Lead the exhaust of a 9.5 kW diesel from the engine down through a shelf to a flexible bellows.

- Datum: the centre of the engine's outlet mouth. The outlet is a socket of 28.7 mm bore, 18 mm deep, facing outward to the machine's side.
- Bellows: a cuff of 28.7 mm bore that slips 18 mm over the pipe. Its mouth lies 72 mm forward, 70 mm outward and 224 mm down, and its axis runs forward.
- Both joints are held by band clamps that need 10 mm of straight pipe outside the cuff.
- The shelf has an opening from 29 mm behind to 99 mm ahead of the datum, and from 47 to 109 mm outward. It lies 172 to 176 mm down.
- The silencer beyond has a 25 mm bore.
- The engine shakes on rubber mounts. The pipe gets hot, and wet from below.
- 20 a year.

The route needs one run outward, one down and one forward, so a single tube with two right-angle bends does it without a weld. It is S235 tube of 28.575 mm outside diameter, which slips into both 28.7 mm cuffs. The 2.1 mm wall leaves a bore of 24.4 mm, close to the silencer's 25.

Both bends have a centreline radius of 45 mm, so one bending die makes the pipe. That leaves 43 mm of straight at the engine and 45 mm at the bellows: 18 mm for the cuff, and more than the 10 mm that the clamp needs.

The upright run passes the shelf's opening with at least 8 mm all round, room for the engine's shaking. The pipe is coated with heat-resistant paint after bending, all but the last 18 mm at each end: the cuffs leave only 0.06 mm a side, which paint would fill.

The model, in build123d:

```python
"""Exhaust pipe, in the machine's coordinates: x forward, z up, and outward is -y.

The centre of the engine's outlet mouth lies at (-250, -205, 616.35); the pipe starts 18 inside it.
"""

from build123d import *

T6 = 6.35
KEEL_Z = 250
SHELF_Z = 440
FLOOR_Z = KEEL_Z + T6
ENGINE_X = -315
MOUNT_H = 30
ENGINE_FACE = 125
SILENCER_DROP = 48
EXHAUST_D, EXHAUST_WALL, EXHAUST_R, EXHAUST_Y, EXHAUST_END = 28.575, 2.1, 45, -275, -160
CUFF_L = 18
ENGINE_PORTS = {"exhaust": (65, -205, 330), "fuel": (90, 124, 120), "leak": (70, 80, 315), "starter": (85, 145, 225), "stop": (-20, 122, 280),
                "start": (85, 162, 220), "earth": (ENGINE_FACE - 12, -60, 228)}
EXHAUST_FROM = Vector(ENGINE_X, CUFF_L, FLOOR_Z + MOUNT_H) + Vector(ENGINE_PORTS["exhaust"])
EXHAUST_PATH = [tuple(EXHAUST_FROM), (EXHAUST_FROM.X, EXHAUST_Y, EXHAUST_FROM.Z), *((x, EXHAUST_Y, SHELF_Z - SILENCER_DROP) for x in (EXHAUST_FROM.X, EXHAUST_END))]
points = EXHAUST_PATH
r = EXHAUST_R
d = EXHAUST_D
wall = EXHAUST_WALL

with BuildPart() as tube:
    with BuildLine() as path:
        FilletPolyline(*points, radius=r)
    with BuildSketch(Plane(points[0], z_dir=Vector(points[1]) - Vector(points[0]))):
        Circle(d / 2)
        Circle(d / 2 - wall, mode=Mode.SUBTRACT)
    sweep(path=path.line)

result = tube.part
```
